- Draws a servo motor upward to tension its belt. It lies in front of a fixed aluminium plate; the motor hangs behind.
- Datum: motor axis at mid-travel, on the fixed plate's front face; y up, z forward. Travel ±2.5 mm in y.
- Four M5 motor screws at (±31.8, ±31.8) clamp through slots into turned thread bushes, with a 7.06 mm shank and a 9 mm, 90-degree countersunk head. These bushes press into this piece.
- An M4 screw at x 0, z 8 pulls upward with 490 N, from a bracket whose underside is at y 43.3.
- The 37.4 mm motor pulley should pass through when the motor is removed. The belt runs at z 4 to 24, within 20 mm of the axis, and leaves downward.
- A fixed guard post, 6.4 mm wide, stands at (8, −43.7).
- One per product, 400 a year.

The belt starts 4 mm in front of the fixed plate, so this piece must be thin: 2.5 mm sheet, laser-cut. S355 in a cold-forming grade gives the strength and takes a tight bend.

The top is bent forward as a tab 20 mm wide and 16 mm long, with an inside radius of 2 mm, and tapped M4 at z 8. At its root the pull gives 490 × 6.75 / (20 × 2.5² / 6) = 159 MPa. The web between the bend reliefs and the centre hole is worse. I estimate 320 MPa there against 355, so it has to be tested.

- The body is 77 mm square, which leaves metal round the four bushes.
- The 58 mm hole lets the pulley through.
- The lower edge is open over 41 mm. At the bottom of its travel a closed edge would reach y −41 and touch the guard post, whose top is at −40.5.

CAD program (FreeCAD, mm):

```python
"""Sliding plate."""

import math
import FreeCAD as App
import Part
from FreeCAD import Vector

SLIDER_W, SLIDER_T, SLIDER_R, SLIDER_GAP = 77, 2.5, 3, 41
THREAD_BUSH_D = 7
THREAD_BUSH_HEAD = 9
SLIDER_HOLE = 58
TAB_W, TAB_TOP, TAB_L, TAB_BEND_R, TAB_RELIEF = 20, SLIDER_W / 2, 16, 2, 2.5
TENSION_Y = -8  # the screw draws the belt to 380 N, 190 a span, so that neither span slackens at peak torque; the motor screws then hold it
MOTOR_PCD = 90
MOTOR_SQUARE = MOTOR_PCD / math.sqrt(2)
SIDES = (1, -1)

MOTOR_HOLES = [(sx * MOTOR_SQUARE / 2, sy * MOTOR_SQUARE / 2) for sx in SIDES for sy in SIDES]
TAB_FROM = TAB_TOP - SLIDER_T - TAB_BEND_R  # where the bend begins


def slider_outline():
    """The flat part of the sliding plate, up to its bend."""
    edge = SLIDER_W / 2
    corner = edge - SLIDER_R
    gap = SLIDER_GAP / 2
    relief = TAB_W / 2 + TAB_RELIEF
    hole_r = SLIDER_HOLE / 2

    # the fillet between the round hole and the gap touches both
    fillet_x = gap + SLIDER_R
    fillet_y = -math.sqrt((hole_r + SLIDER_R) ** 2 - fillet_x ** 2)
    fillet_end = math.degrees(math.atan2(-fillet_y, -fillet_x))
    touch_x = fillet_x * hole_r / (hole_r + SLIDER_R)
    touch_y = fillet_y * hole_r / (hole_r + SLIDER_R)

    def half(side):
        """One side's edges, from the tab round to the hole."""

        def line(x1, y1, x2, y2):
            return Part.LineSegment(Vector(side * x1, y1, 0), Vector(side * x2, y2, 0)).toShape()

        def arc(x, y, r, start, end):
            angles = [math.radians(a) for a in (start, (start + end) / 2, end)]
            return Part.Arc(*[Vector(side * (x + r * math.cos(a)), y + r * math.sin(a), 0) for a in angles]).toShape()

        return [
            arc((TAB_W + TAB_RELIEF) / 2, TAB_FROM, TAB_RELIEF / 2, 180, 360),
            line(relief, TAB_FROM, relief, edge),
            line(relief, edge, corner, edge),
            arc(corner, corner, SLIDER_R, 90, 0),
            line(edge, corner, edge, -corner),
            arc(corner, -corner, SLIDER_R, 0, -90),
            line(corner, -edge, fillet_x, -edge),
            arc(fillet_x, -corner, SLIDER_R, 270, 180),
            line(gap, -corner, gap, fillet_y),
            arc(fillet_x, fillet_y, SLIDER_R, 180, fillet_end),
        ]

    right, left = [half(side) for side in SIDES]
    hole = Part.Arc(Vector(touch_x, touch_y, 0), Vector(0, hole_r, 0), Vector(-touch_x, touch_y, 0)).toShape()
    tab = Part.LineSegment(Vector(-TAB_W / 2, TAB_FROM, 0), Vector(TAB_W / 2, TAB_FROM, 0)).toShape()
    return Part.Face(Part.Wire(right + [hole] + left[::-1] + [tab]))


def tab_profile():
    """The bend and the upright tab, seen from the side."""
    bend_z = SLIDER_T + TAB_BEND_R
    diagonal = math.sqrt(0.5)

    def point(y, z):
        return Vector(-TAB_W / 2, y, z)

    def bend(r):
        return Part.Arc(
            point(TAB_FROM, bend_z - r),
            point(TAB_FROM + r * diagonal, bend_z - r * diagonal),
            point(TAB_FROM + r, bend_z),
        ).toShape()

    corners = [
        point(TAB_TOP, bend_z),
        point(TAB_TOP, TAB_L),
        point(TAB_TOP - SLIDER_T, TAB_L),
        point(TAB_TOP - SLIDER_T, bend_z),
    ]
    upright = [Part.LineSegment(a, b).toShape() for a, b in zip(corners, corners[1:])]
    start = Part.LineSegment(point(TAB_FROM, SLIDER_T), point(TAB_FROM, 0)).toShape()
    return Part.Face(Part.Wire([bend(SLIDER_T + TAB_BEND_R)] + upright + [bend(TAB_BEND_R), start]))


plate = slider_outline().extrude(Vector(0, 0, SLIDER_T))
plate = plate.fuse(tab_profile().extrude(Vector(TAB_W, 0, 0))).removeSplitter()

sink = (THREAD_BUSH_HEAD - THREAD_BUSH_D) / 2  # depth of the 90 degree countersink
for x, y in MOTOR_HOLES:
    plate = plate.cut(Part.makeCylinder(THREAD_BUSH_D / 2, SLIDER_T + 2, Vector(x, y, -1)))
    plate = plate.cut(Part.makeCone(THREAD_BUSH_D / 2, THREAD_BUSH_HEAD / 2, sink, Vector(x, y, SLIDER_T - sink)))

plate = plate.cut(Part.makeCylinder(4 / 2, SLIDER_T + 2, Vector(0, TAB_TOP + 1, -TENSION_Y), Vector(0, -1, 0)))

result = plate
Part.show(result)
```
